A conveyor gear motor needs 10,000 shafts a year that take 400 x 16 / 85 = 75.3 Nm from a keyed wheel and drive the output wheel through 16 teeth, at 46 rpm in an oil bath. From the front bearing's front face, ball bearings of 17, 20 and 17 mm bore, each 14 mm wide, begin at 0, 62 and 114 mm; the output wheel (85 teeth, module 1.5, 15 degrees left-hand, shift -0.3) spans 17 to 57 mm at 78.42 mm between axes; and the driving wheel, with right-hand teeth of 19.5 degrees at 48.3 mm radius, has a 19 mm bore, a hub from 76 to 98 mm and a 6 x 6 x 20 key, with an 18 mm bore spacer behind it. The works cannot grind tooth flanks.

I make pinion and shaft in one piece. The tooth roots are only 22 mm across, so a separate pinion on a 20 mm shaft would have 1 mm of steel under its teeth.

The blank is turned from 16MnCr5 bar, hobbed and case-hardened, and its seats are ground. The flanks stay as hobbed. Their stress is estimated at 1,250 MPa with load factors, still to be tested.

The teeth run from 14 to 62 mm, past both sides of the output wheel. The shaft beside them is smaller than the roots, so the hob runs out freely, and the tooth ends locate the front and middle bearings.

Right-hand teeth make the thrusts oppose: 1.62 kN from the pinion less 0.55 kN from the wheel leaves 1.07 kN.

The keyway is 3.5 mm deep in the 19 mm seat. Taken as a 15.5 mm round, that section sees 16 x 75,300 / (π x 15.5³) = 103 MPa in torsion.

The part in CadQuery (millimetres):

```python
"""Slow pinion shaft."""

from math import acos, atan, cos, degrees, pi, radians, sin, tan
import cadquery as cq


def polar(r, angle):
    return r * cos(radians(angle)), r * sin(radians(angle))


def pitch_r(g):
    return g["module"] * g["teeth"] / 2 / cos(radians(g["helix"]))


def tip_r(g):
    return pitch_r(g) + g["module"] * (1 + g["shift"])


def twist(g):
    return degrees(tan(radians(g["helix"])) / pitch_r(g))


SLOW_PINION = dict(module=1.5, teeth=16, helix=15, shift=0.3, y=82, width=48)
PRESSURE_ANGLE, BACKLASH = 20, 0.06
KEYS = {10: (8, 5, 3.3), 6: (6, 3.5, 2.8), 5: (5, 3, 2.3), 3: (3, 1.8, 1.4)}  # DIN 6885 by width: height, depth in shaft, in hub
SLOW_SEAT = 68
SLOW_SHAFT = dict(y=SLOW_SEAT, steps=[(17, 82), (20, 143.5), (19.01, 165.5), (17.9, 181.5), (17, 196)], keys=[(6, 20, 154.5, 19)])


def turned(profile):
    """A body of revolution about z from corners (r, z)."""
    return cq.Workplane("XZ").polyline(profile).close().revolve(360, (0, 0, 0), (0, 1, 0))


def teeth(g):
    """Helical involute teeth from z = 0, where one of them points along x."""
    m, z, r = g["module"], g["teeth"], pitch_r(g)
    slope = tan(radians(PRESSURE_ANGLE))
    angle = atan(slope / cos(radians(g["helix"])))
    base, root = r * cos(angle), tip_r(g) - 2.25 * m
    half = (pi / 2 + 2 * g["shift"] * slope - BACKLASH / m) / z + tan(angle) - angle
    low = max(base, root + 0.3 * m)
    flank = [(q, degrees(half - tan(acos(base / q)) + acos(base / q))) for q in (low + (tip_r(g) - low) * k / 4 for k in range(5))]
    outline = cq.Workplane("XY")
    for k in range(z):
        turn = 360 * k / z
        rising = [polar(q, turn - a) for q, a in flank]
        falling = [polar(q, turn + a) for q, a in flank[::-1]]
        outline = (
            outline.spline(rising)
            .threePointArc(polar(tip_r(g), turn), falling[0])
            .spline(falling)
            .threePointArc(polar(root, turn + 180 / z), polar(low, turn + 360 / z - flank[0][1]))
        )
    return outline.close().twistExtrude(g["width"], twist(g) * g["width"])


def shaft_outline(s):
    """The steps as (r, z), chamfered; a very low step is a lead-in cone."""
    points, z, sizes = [], 0, [0] + [d for d, _ in s["steps"]] + [0]
    for before, after, (d, end) in zip(sizes, sizes[2:], s["steps"]):
        r, length = d / 2, end - s["y"]
        for other, at, way in ((before, z, 1), (after, length, -1)):
            edge = 0 if d - other < 3 else 0.5
            if 0 < d - other < 1.2:
                points += [(other / 2, at), (r, at + way)][::way]
            else:
                points += [(r - edge, at), (r, at + way * edge)][::way] if edge else [(r, at)]
        z = length
    return list(dict.fromkeys(points))


def make_key(width, length):
    return cq.Workplane("YZ").slot2D(length, width, 90).extrude(KEYS[width][0])


s = SLOW_SHAFT
pinion = SLOW_PINION

outline = shaft_outline(s)
part = turned([(0, 0), *outline, (0, outline[-1][1])])
for width, length, y, d in s["keys"]:
    part = part.cut(make_key(width, length).translate((d / 2 - KEYS[width][1], 0, y - s["y"])))
part = part.union(teeth(pinion).translate((0, 0, pinion["y"] - s["y"])))

result = part
```
